A painted ABS body rests on rubber mounts, and each mount needs a bracket on the inside of the body's wall.

Let the wall's inner face be the datum. The mount is a rubber cylinder of 30 diameter, standing upright with its axis 28 from the wall. An M8 stud, 16 long, points up from its flat top, and a lock nut 13 across flats goes on above your part. The wall is nearly vertical and about 6 thick. It must show no screws outside, and no marks of the bracket.

In a hard bump one mount pushes up with 350 N. The space is damp, from -10 to 40 °C. There are ten per vehicle, so 1,000 a year. All ten should be the same piece.

With no screws allowed through the wall, the bracket has to be bonded, so it needs a broad flat back. A length of aluminium angle, 50 × 50 × 4, gives that as it comes. I saw it to 50 mm and drill one 9 mm hole, 28 from the back. It is symmetrical, so one piece serves everywhere.

The 30 mm mount reaches from 13 to 43 mm off the wall. It lies wholly under the leg and clears the corner.

At the corner 350 N acts on a 24 mm lever: 8.4 N m on 133 mm³, or 63 MPa, a quarter of what 6061-T6 bears. The bond carries 0.14 MPa in shear and about 0.5 MPa at its edge from the tilt, low for a structural adhesive. Tumbling removes the saw burrs, and bare 6061 stands the damp.

The part in build123d (millimetres):

```python
"""Shell bracket. The wall's inner face is x = 0, and the drilled leg lies on z = 0. It is drawn upside down: on the vehicle the back hangs down beside the mount."""

from build123d import *

BRACKET, BRACKET_W, BRACKET_HOLE = (50, 50, 4), 50, 28  # bonded shell brackets
CUT = Mode.SUBTRACT
LOW = Align.MIN
MID = Align.CENTER


def boss(d, span, points=((0, 0),), plane=Plane.XY, mode=Mode.ADD):
    """Round bosses at the points of a plane, between two heights over it."""
    with Locations(*[plane * Pos(u, v, min(span)) for u, v in points]):
        Cylinder(d / 2, abs(span[1] - span[0]), align=(MID, MID, LOW), mode=mode)


def bore(d, span, points=((0, 0),), plane=Plane.XY):
    boss(d, span, points, plane, CUT)


def half_section(*points):
    """Points (x, z) as a sketch in the xz plane."""
    with BuildSketch(Plane.XZ) as section:
        Polygon(*points, align=None)
    return section.sketch


def angle_section(height, width, wall):
    """Its corner lies on the y axis, its legs along z and x."""
    return half_section((0, 0), (width, 0), (width, wall), (wall, wall), (wall, height), (0, height))


section = BRACKET
width = BRACKET_W
hole = 9
reach = BRACKET_HOLE

with BuildPart() as part:
    extrude(angle_section(*section), width / 2, both=True)
    bore(hole, (0, section[2]), [(reach, 0)])

result = part.part
```
